Lifted by a crank and lowered until the pen rests on paper, this part carries a pen clamp on a miniature rail block. With the pen down, and from the crank shaft's axis and the block's front face: the block's M2 threads are on 12 x 8 mm, centred 41 mm below; the clamp's M2 screws are 6 mm to each side, 30.5 below; a spring hooks on 13.5 mm left, 12.5 above and 3.5 out; the 5 mm shaft reaches 10 mm out. The crank's 10 mm roller moves on a 10 mm radius from the right, 16 degrees below level, to 102 degrees, filling 0.6 to 4.6 mm out and its screw head to 6.3; it must lift the part 10 mm with up to 13 N and let go when the pen lands. A fixed cover lies flush with the block's face, the part's weight presses on the paper, and 1,000 are made a year.

The roller has to push up and then let go, so the slide gets a ledge, not a slotted link. The ledge is 5 mm above the shaft, where the roller's top stands with the crank level; below level the roller drops away and the pen floats.

I mill the slide from 6061, 8 mm thick and 68 mm long, to keep it light. The ledge is the roof of a pocket in the back, 6.8 mm deep, which clears the screw head by 0.5 mm and leaves a 1.2 mm front wall. The pocket is open on the right, where the roller swings out, and its left wall stays about 2 mm from the roller.

The shaft reaches through the slide, so a slot 9 mm wide lets it pass over the whole stroke, 2 mm free on each side.

Only the lower 14 mm touch the block. Above that the back is cut 1 mm lower to clear the cover. The heads of the block's and the clamp's screws are sunk, and a tapped hole in the left edge takes the spring's screw.

The part in CadQuery (millimetres):

```python
"""Pen slide. Its pad lies on z = 0 and y points up; with the pen down, the crank shaft's axis is at x = 0, y = 81.5. The crank's roller lifts the ledge of its pocket and leaves it when the pen meets the paper."""

import cadquery as cq

LIFT_AXIS = 81.5
RUNNER_Z = 40.5
RUNNER_PITCH = (12, 8)
LIFT = 10
ROLLER_D = 10
SLIDE_W, SLIDE_HEAD_W, SLIDE_T, SLIDE_PAD = 18, 22, 8, 1
SLIDE_BOTTOM, SLIDE_PAD_TOP, SLIDE_SHOULDER, SLIDE_TOP = 33, 47, 64, 101
SHAFT_SLOT, LEDGE_CORNER, LEDGE_LEFT, LEDGE_H, LEDGE_DEEP = 9, 2.7, 9, 24.5, 6.8  # shaft and roller stay 2 from the side walls
SPRING_DEPTH = 3.5
SPRING_HIGH = 94
PEG_D = 2
PEG_THREAD = 5.5
PEG_DRILL = 6.5
M2_CLEAR, M2_HEAD, RUNNER_SINK, RING_SINK = 2.3, 4.2, 4, 3.5  # counterbores in the slide
RING_Z = 51
RING_SCREW_PITCH = 12

LEDGE_Z = LIFT_AXIS + ROLLER_D / 2


def slide_blank():
    half = [(SLIDE_W / 2, SLIDE_BOTTOM), (SLIDE_W / 2, SLIDE_SHOULDER - 4), (SLIDE_HEAD_W / 2, SLIDE_SHOULDER), (SLIDE_HEAD_W / 2, SLIDE_TOP)]
    blank = cq.Workplane("XY").polyline(half + [(-x, y) for x, y in half[::-1]]).close().extrude(SLIDE_T)
    blank = blank.edges("|Z").filter(lambda e: abs(e.Center().y - SLIDE_SHOULDER) < 5).fillet(5)
    blank = blank.edges("|Z and (<Y or >Y)").fillet(1.5)
    slot = (
        cq.Workplane("XY", origin=(0, LIFT_AXIS - LIFT / 2, 0))
        .slot2D(LIFT + SHAFT_SLOT, SHAFT_SLOT, 90)
        .extrude(SLIDE_T)
    )
    return blank.cut(slot)


def crank_pocket():
    right, low = SLIDE_HEAD_W / 2 + 2 * LEDGE_CORNER, LEDGE_Z - LEDGE_H
    return (
        cq.Workplane("XY")
        .polyline([(right, low), (right, LEDGE_Z), (-LEDGE_LEFT, LEDGE_Z), (-LEDGE_LEFT, low + LEDGE_LEFT), (0, low)])
        .close()
        .extrude(LEDGE_DEEP)
        .edges("|Z")
        .fillet(LEDGE_CORNER)
    )


above_pad = cq.Workplane("XY", origin=(0, SLIDE_PAD_TOP, 0)).box(
    2 * SLIDE_HEAD_W, SLIDE_TOP - SLIDE_PAD_TOP, SLIDE_PAD, centered=(True, False, False)
)

slide = slide_blank().cut(above_pad).cut(crank_pocket())
slide = (
    slide.copyWorkplane(cq.Workplane("XY", origin=(0, RUNNER_Z, SLIDE_T)))
    .rarray(RUNNER_PITCH[0], RUNNER_PITCH[1], 2, 2)
    .cboreHole(M2_CLEAR, M2_HEAD, RUNNER_SINK)
)
slide = (
    slide.copyWorkplane(cq.Workplane("YX", origin=(0, RING_Z, 0)))
    .rarray(1, RING_SCREW_PITCH, 1, 2)
    .cboreHole(M2_CLEAR, M2_HEAD, RING_SINK)
)
slide = (
    slide.copyWorkplane(cq.Workplane("ZY", origin=(-SLIDE_HEAD_W / 2, 0, 0)))
    .pushPoints([(SPRING_DEPTH, SPRING_HIGH)])
    .cboreHole(1.6, PEG_D, PEG_THREAD, PEG_DRILL)
)

result = slide
```
